A floor saw takes its 460 V supply through a flanged inlet, which this piece fixes to the tower's left rear post, so that the sheet cover around it can come off alone. From the inlet's centre, the post's flat starts 73 mm to the left and is 40 mm wide. The inlet has a 110 × 106 mm flange, a 58 mm body behind it and four M6 screws on an 85 × 77 mm pattern. A sealed box with the same outline closes its back. An M8 earth stud is needed beside the box. Allow 200 N of pull on the plug, in rain and vibration. 150 a year are needed.

The plate hangs from one post, so the plug's pull bends it at the weld. 200 N × 73 mm is 14.6 N·m, and a section 126 × 6 mm sees about 19 MPa. The 6 mm also gives an earth stud a sound base to weld to.

It is laser-cut S235, welded to the post and painted with it, except for the earth stud and the face around its foot. These are masked, since paint under the earth lead would spoil the contact. The width is 180 mm: on the left it overlaps the post by 17 mm, and on the right it runs 35 mm past the box, which leaves room for the stud and its washer. The height of 126 mm leaves 10 mm above and below the flange.

A 60 mm bore passes the inlet's body, and four 6.6 mm holes take screws that clamp inlet, plate and box together.

The model, in CadQuery:

```python
"""Inlet plate."""

import cadquery as cq

SIDES = (-1, 1)
PLATE = 6
CLEAR = {6: 6.6, 8: 9, 10: 11, 12: 13.5, 14: 15.5}
SOCKET_HOLES = (85, 77)
SOCKET_PLATE = (180, 126)
SOCKET_BORE = 60
SOCKET_BOLTS = [(s * SOCKET_HOLES[0] / 2, t * SOCKET_HOLES[1] / 2) for s in SIDES for t in SIDES]

result = (
    cq.Workplane("YZ")
    .rect(*SOCKET_PLATE)
    .extrude(-PLATE)
    .edges("|X")
    .fillet(PLATE)
    .faces(">X")
    .workplane(origin=(0, 0, 0))
    .hole(SOCKET_BORE)
    .faces(">X")
    .workplane(origin=(0, 0, 0))
    .pushPoints(SOCKET_BOLTS)
    .hole(CLEAR[6])
)
```
